- Hinge pin for the wheel suspension of an indoor delivery robot. It joins a fixed steel fork to a part that swings a few degrees.
- Datum: the fork's outer face on the wheel side. The fork has two 4 mm walls with 35 mm between them, so its far face is at 43 mm. Both holes are 10 H7, reamed in line.
- Between the walls sits either a channel with two plastic bushes, each 6 mm long with a 10.02 bore and their middles 28 mm apart, or a damper eye 34 mm wide with a 10.03 bore.
- Load: 360 N across the pin when standing, acting 14 mm outside the datum face, because the wheel stands beside the fork; allow 1.1 kN there for shocks.
- A tyre turns 7 mm outside the datum face. With the suspension hanging, it stands beside the pin's way out, 10 mm clear of a 16 mm head. Past the far face 12 mm is free.
- The workshop pulls the pin out toward the wheel side to drop the suspension.
- Wet floors and cleaning water reach it.
- 12,000 a year.

The bores set the diameter, so the work lies in fit, retention and rust. I make the shank 9.96 mm, ground, which slides into the 10 H7 holes by hand and turns freely in the bushes.

The load acts outside the fork, so it tilts the channel. In a shock the outer fork wall takes 1,100 × 55 / 39 = 1,550 N. The bush begins to bear close by, with its middle 5.5 mm from the wall's, so the pin bends to only about 88 MPa. The outer bush carries 1,100 × 49.5 / 28 = 1,940 N, or 32 MPa, and a third of that when standing.

Stainless 304 stands the water. At 12,000 a year the pin is cold headed from wire, which forms the 16 × 2.5 mm head without cutting. That head stays clear of the tyre 7 mm away.

A groove 8 mm in diameter and 1.05 wide takes a standard E-clip at the far end. It starts at 43.6 mm, so 0.6 mm of float keeps the clip from being pinched. The pin ends at 47.5 mm, with a 0.8 mm chamfer to find the second hole.

The part in CadQuery (millimetres):

```python
"""Pivot pin. Its head bears on the datum face at z = 0, and its shank runs into the fork toward -Z."""

import cadquery as cq

HEAVY = 4
CLEVIS_GAP = 35
PIN_D, PIN_PLAY, PIN_FLOAT, PIN_HEAD, CLIP_GROOVE = 10, 0.04, 0.6, (16, 2.5), (8, 1.05)

PIN_GRIPS = {"Pivot pin": CLEVIS_GAP + 2 * HEAVY}


def pin_profile(grip):
    """(radius, z) of a headed pin with a groove for a DIN 6799 clip."""
    r, groove, end = (PIN_D - PIN_PLAY) / 2, -grip - PIN_FLOAT, -grip - 4.5
    return [(0, PIN_HEAD[1]), (PIN_HEAD[0] / 2 - 0.5, PIN_HEAD[1]), (PIN_HEAD[0] / 2, PIN_HEAD[1] - 0.5), (PIN_HEAD[0] / 2, 0), (r, 0), (r, groove), (CLIP_GROOVE[0] / 2, groove),
            (CLIP_GROOVE[0] / 2, groove - CLIP_GROOVE[1]), (r, groove - CLIP_GROOVE[1]), (r, end + 0.8), (r - 0.8, end), (0, end)]


profile = pin_profile(PIN_GRIPS["Pivot pin"])

result = cq.Workplane("XZ").polyline(profile).close().revolve(360, (0, 0), (0, 1))
```
